Design the shaft that stands out from one side of a robot's forearm and carries two pivots, one beyond the other. 500 a year. Datum: the floor of a 100 mm pocket, 13 mm deep, in the forearm.

- The floor has eight M10 threads on a 78 mm circle, 18 mm deep, and a 54 mm opening. A cable harness must pass through it and out of the shaft's far end.
- Rings of 100 mm bore fill the space from 13 to 150 mm and must be clamped against the forearm. Among them are bearings at 33 to 58, 92 to 117 and 125 to 150 mm.
- A lip seal for 115 mm sits from 153 to 165 mm, flush with the outer pivot's face.
- Peak loads: 50 kN at the first bearing, and 20 kN midway between the other two.

The harness fixes the inside and the bearings fix the outside, so this is a thick tube: 54 mm bore, 99.98 mm ground journal. The eight screws run lengthwise through its wall, in 11 mm holes that leave 5.5 mm outside them and 6.5 mm inside.

At the forearm's face the loads give 50 × 32.5 + 20 × 108 = 3,785 N m. With the holes taken off, the section modulus is about 78,000 mm³, so bending reaches some 50 MPa. Tempered 42CrMo4, turned and ground, has ample reserve and a hard-wearing seal surface.

A 115 mm collar from 150 to 165 mm holds the rings and carries the seal. Its inner edge is a cone 5 mm long that leads it under the lip. The journal starts with the same cone, to find the rings.

The shaft begins 1 mm above the pocket's floor. Without that gap it would bottom, and the screws would no longer clamp the rings.

CAD program (build123d, mm):

```python
"""Elbow shaft. z = 0 is the forearm's middle plane, and z points out of the forearm; the pocket's floor lies at z = 85."""

import math
from functools import cache
from typing import NamedTuple
from build123d import *

FOREARM_Y = -45
GROUND_PLAY = 0.02
CLEARANCE = {4: 4.5, 5: 5.5, 6: 6.6, 8: 9, 10: 11, 12: 13.5, 16: 17.5, 20: 22}


class Ring(NamedTuple):
    """Screws of one size on a pitch circle."""
    size: int
    circle: float
    angles: tuple


def evenly(count, first=0):
    return tuple(first + 360 * k / count for k in range(count))


class Bearing(NamedTuple):
    """ISO 355 taper roller bearing, whose cone is as wide as the whole, and the lip seal beside it."""
    number: int
    bore: int
    outer: int
    width: int
    grams: int
    seal_bore: int
    seal_outer: int
    seal_width: int
    seal_gap: int  # between bearing and seal

    @property
    def seal(self):
        return self.seal_bore, self.seal_outer, self.seal_width


ELBOW_BEARING = Bearing(32920, 100, 140, 25, 1150, 100, 125, 12, 22)
RIB = 8
LONG_LEAD = (2.5, 5)
ELBOW_SEAT = 98
STUB_POCKET = 13
ELBOW_SCREWS = Ring(10, 78, evenly(8, 22.5))
ELBOW_BORE = 54
PLATE_RIB_Y = -251


def polar(radius, angle):
    return radius * math.cos(math.radians(angle)), radius * math.sin(math.radians(angle))


def lift(z):
    return Pos(0, 0, z)


def around(ring, place=Location()):
    return [place * Pos(*polar(ring.circle / 2, a)) for a in ring.angles]


def half_section(*points):
    """Half the section of a round piece, through (radius, z) or (radius, z, chamfer); a chamfer may be (height, length)."""
    corners = []
    for before, point, after in zip(points[-1:] + points[:-1], points, points[1:] + points[:1]):
        here, corner = Vector(point[:2]), point[2] if len(point) > 2 else 0
        height, length = corner if isinstance(corner, tuple) else (corner, corner)
        corners += [here + (Vector(p[:2]) - here).normalized() * (length if p[0] == point[0] else height) for p in (before, after)] if corner else [here]
    return Face(Wire.make_polygon([c for k, c in enumerate(corners) if (c - corners[k - 1]).length > 1e-6]))


def turned(*points):
    with BuildPart() as body:
        with BuildSketch(Plane.XZ):
            add(half_section(*points))
        revolve(axis=Axis.Z)
    return body.part


def tube(bore, outer, z0, z1):
    return turned((bore / 2, z0), (outer / 2, z0), (outer / 2, z1), (bore / 2, z1))


@cache
def drilled(diameter, depth):
    return tube(0, diameter, -depth, 0)


def cut(tool, *places):
    """Takes a tool's shape out of the piece being built, at each place."""
    add([place * tool for place in places] or tool, mode=Mode.SUBTRACT)


def journals(bearing):
    """Ground radii, for the inner ring and for the seal."""
    return (bearing.bore - GROUND_PLAY) / 2, (bearing.seal_bore - GROUND_PLAY) / 2


PLATE_RIB = FOREARM_Y - PLATE_RIB_Y
ELBOW_SHAFT_END = 250
ELBOW_SHAFT_START = ELBOW_SEAT - STUB_POCKET + 1  # 1 mm short of the pocket's floor, so that the screws clamp the rings against the forearm
bearing = ELBOW_BEARING
bore = ELBOW_BORE
floor = ELBOW_SHAFT_START
shoulder = PLATE_RIB + RIB / 2 + ELBOW_BEARING.width
end = ELBOW_SHAFT_END
screws = ELBOW_SCREWS
collar_lead = LONG_LEAD

collar, journal = bearing.bore + 15, journals(bearing)[0]
with BuildPart() as shaft:
    with BuildSketch(Plane.XZ):
        add(half_section((bore / 2, floor, 2), (journal, floor, LONG_LEAD), (journal, shoulder), (collar / 2, shoulder, collar_lead), (collar / 2, end, 1),
            (bore / 2, end, 2)))
    revolve(axis=Axis.Z)
    cut(drilled(CLEARANCE[screws.size], end - floor), *around(screws, lift(end)))

result = shaft.part
```
